Two lobed discs of hardened steel orbit side by side in a reducer, the same way round but always half a turn apart, and nothing on their roller bearings stops them from drifting together. A part is wanted that keeps them apart.
- The disc faces are 6 mm apart; the part must not clamp them.
- Each disc orbits with a 3 mm throw at 2,000 rpm, so both faces rub on it.
- Fixed rollers round the discs leave a circle of 134 mm free inside them.
- Output rollers pass through the gap, turning at 182 rpm, and sweep a circle of 112 mm.
- The discs' holes reach up to 62 mm from the axis, their lobe roots down to 61 mm.
- Only small stray axial forces act. Grease, about 110 °C.
- 2,000 a year.

A loose ring does the job, with nothing to fasten. Its 133 mm outside is centred by the fixed rollers with 0.5 mm of play all round. The 116 mm bore then still clears the output rollers by about 1.5 mm when the ring lies fully to one side. Between these diameters it is 8.5 mm wide, enough to bridge the edges of the discs' holes as they sweep across.

It is 5.8 mm thick, so the discs keep 0.2 mm of play. Both faces rub against hardened steel, and cast iron runs well there with grease. The ring is parted off continuously cast tube and its faces are ground flat. Bevels of 0.5 mm keep its edges from catching in the holes.

The part in build123d (millimetres):

```python
"""Disc spacer."""

import math
from build123d import *

END_PLAY = 0.2
DISC_GAP = 6
SPACER_D, SPACER_BORE = 133, 116


def bevel(size):
    return "bevel", size


def corner_points(points, k):
    """Corner k of a closed outline: its point, both ends of its bevel, or start, middle and end of its radius."""
    before, here, after = (Vector(*points[i % len(points)][:2]) for i in (k - 1, k, k + 1))
    if len(points[k]) == 2:
        return [here]
    kind, size = points[k][2]
    back, ahead = (before - here).normalized(), (after - here).normalized()
    if kind == "bevel":
        return [here + back * size, here + ahead * size]
    half = math.radians(back.get_angle(ahead)) / 2
    leg = size / math.tan(half)
    return [here + back * leg, here + (back + ahead).normalized() * (size / math.sin(half) - size), here + ahead * leg]


def outline(points, plane=Plane.XY):
    """A sketch through (x, y) corners, each sharp, bevelled or rounded."""
    ends = [corner_points(points, k) for k in range(len(points))]
    with BuildSketch(plane) as sketch:
        with BuildLine():
            for corner, following in zip(ends, ends[1:] + ends[:1]):
                if len(corner) == 2:
                    Line(*corner)
                if len(corner) == 3:
                    ThreePointArc(*corner)
                if (corner[-1] - following[0]).length > 1e-6:
                    Line(corner[-1], following[0])
        make_face()
    return sketch.sketch


def half_section(profile):
    """The sketch of a turned piece, from (diameter, z) corners."""
    return outline([(d / 2, z, *corner) for d, z, *corner in profile], Plane.XZ)


def bush(bore, outside, length, edge=0.3):
    return [(bore, 0, bevel(edge)), (outside, 0, bevel(edge)), (outside, length, bevel(edge)), (bore, length, bevel(edge))]


DISC_SPACER = bush(SPACER_BORE, SPACER_D, DISC_GAP - END_PLAY, 0.5)
profile = DISC_SPACER

with BuildPart() as part:
    revolve(half_section(profile), Axis.Z)

result = part.part
```
